An inverted-V tail steers a survey drone with one moving surface on each panel, 80 a year in all, and the same piece should serve both sides. It fills a 377.2 mm long opening. The panel is 10.6 mm thick at the hinge line and tapers evenly to 1.3 mm at the trailing edge, 38 mm behind. At each end a fixed block holds a 2 mm steel pin, 16 mm long, 7 mm of it in the block; the pins must go in and come out with the panel already closed. The surface swings 28° up and 20° down. An M2 ball link pushes it from a 14 mm servo arm and should move it one to one. At 30 m/s the air load is about 8 N and the rod's about 11 N.

Long, thin and light calls for a hollow body, so I sinter it in PA12 with 0.9 mm walls. Nylon alone would sag between the pins. A 6/4 mm carbon tube goes in a 6.2 mm bore along the whole length, which also lets the powder out. With the air and rod loads added it bends with about 1.4 N m at mid-span, under 100 MPa in the tube alone.

The ends are solid for 24 mm, and a 6 mm solid bay stands under the horn. The horn holds the ball 14 mm below the hinge line, equal to the servo arm. Placed at mid-length on a symmetric section, it makes one piece fit both sides.

Each end takes a 3 mm long bronze bush. Behind it a 17 mm window opens in the underside: the pin is laid in there and pushed outward into its block, and a small screw keeps it from sliding back. The nose is round about the hinge, so the gap stays even as it swings.

The model, in FreeCAD:

```python
"""Ruddervator."""

import math
import FreeCAD as App
import Part
from FreeCAD import Vector

TAIL_SKIN = 0.65
SURFACE_LENGTH = 376
SURFACE_WALL = 0.9
RUDDERVATOR = dict(chord=38, nose=5.2, edge=TAIL_SKIN, edge_z=0, horn=SURFACE_LENGTH / 2)
SURFACE_SPAR, SURFACE_SPAR_Y, SURFACE_BAY, SURFACE_END = (6, 4), 7, 6, 24
HINGE_PIN = (2, 16)
BUSH = dict(d=3.5, length=3)
PIN_WINDOW = dict(start=4.5, end=21.5, half=2.5, roof=1.1, keeper=11)  # in the underside: each pin goes in and comes out here
ARM = 14
ARM_THICK = 2.5
X = Vector(1, 0, 0)
Z = Vector(0, 0, 1)


def sin(angle):
    return math.sin(math.radians(angle))


def cos(angle):
    return math.cos(math.radians(angle))


def block(x0, x1, y0, y1, z0, z1):
    return Part.makeBox(x1 - x0, y1 - y0, z1 - z0, Vector(x0, y0, z0))


def bore(shape, at, way, d, depth, lead=0):
    """A flat-bottomed hole, with a lead-in chamfer at its mouth."""
    shape = shape.cut(Part.makeCylinder(d / 2, depth, at, way))
    if lead:
        shape = shape.cut(Part.makeCone(d / 2 + lead, d / 2 - lead, 2 * lead, at, way))
    return shape


def surface_section(surface, x, inset=0):
    """A round nose on the hinge line, and two flats that run from it to the trailing edge."""
    radius = surface["nose"] - inset
    share = 0.72 if inset else 1  # the hollow stops short of the edge
    corners = []
    for side in (-1, 1):
        end_y = surface["chord"] * share
        end_z = surface["edge_z"] * share + side * (surface["edge"] + (1 - share) * (surface["nose"] - surface["edge"]) - inset)
        touch = math.degrees(math.atan2(end_z, end_y) + side * math.acos(radius / math.hypot(end_y, end_z)))
        corners += [Vector(x, radius * cos(touch), radius * sin(touch)), Vector(x, end_y, end_z)][::-side]
    nose = Part.Arc(corners[-1], Vector(x, -radius, 0), corners[0]).toShape()
    return Part.Face(Part.Wire(Part.makePolygon(corners).Edges + [nose]))


def spar_start(surface):
    return Vector(0, 1, surface["edge_z"] / surface["chord"]) * SURFACE_SPAR_Y


surface = RUDDERVATOR

bays = [surface["horn"] + s * SURFACE_BAY / 2 for s in (-1, 1)]
walls = [SURFACE_END, *bays, SURFACE_LENGTH - SURFACE_END]

flap = surface_section(surface, 0).extrude(X * SURFACE_LENGTH)
for start, end in zip(walls[::2], walls[1::2]):
    flap = flap.cut(surface_section(surface, start, SURFACE_WALL).extrude(X * (end - start)))
flap = bore(flap, spar_start(surface), X, SURFACE_SPAR[0] + 0.2, SURFACE_LENGTH, 0.3)  # lets the powder out too
for end, way in ((0, 1), (SURFACE_LENGTH, -1)):
    flap = bore(flap, X * end, X * way, BUSH["d"] + 0.1, BUSH["length"], 0.3)
    flap = bore(flap, X * end, X * way, HINGE_PIN[0] + 0.4, PIN_WINDOW["start"])
    x0, x1 = sorted(end + way * x for x in (PIN_WINDOW["start"], PIN_WINDOW["end"]))
    flap = flap.cut(block(x0, x1, -PIN_WINDOW["half"], PIN_WINDOW["half"], -ARM, PIN_WINDOW["roof"]))
    flap = bore(flap, X * (end + way * PIN_WINDOW["keeper"]), Z, 1.75, ARM)  # for a screw whose head keeps the pin in

horn_x = surface["horn"] - ARM_THICK / 2
outline = [(1.5, -4), (-2.8, 1.2 - ARM), (2, -2.2 - ARM), (18, surface["edge_z"] / 2 - 2), (14, surface["edge_z"] / 4 - 3)]
points = [Vector(horn_x, y, z) for y, z in outline]
horn = Part.Face(Part.makePolygon(points + points[:1])).extrude(X * ARM_THICK)
horn = horn.fuse(Part.makeCylinder(3.1, ARM_THICK, Vector(horn_x, 0, -ARM), X))
horn = bore(horn, Vector(horn_x, 0, -ARM), X, 2.2, ARM_THICK)

result = flap.fuse(horn).removeSplitter()
Part.show(result)
```
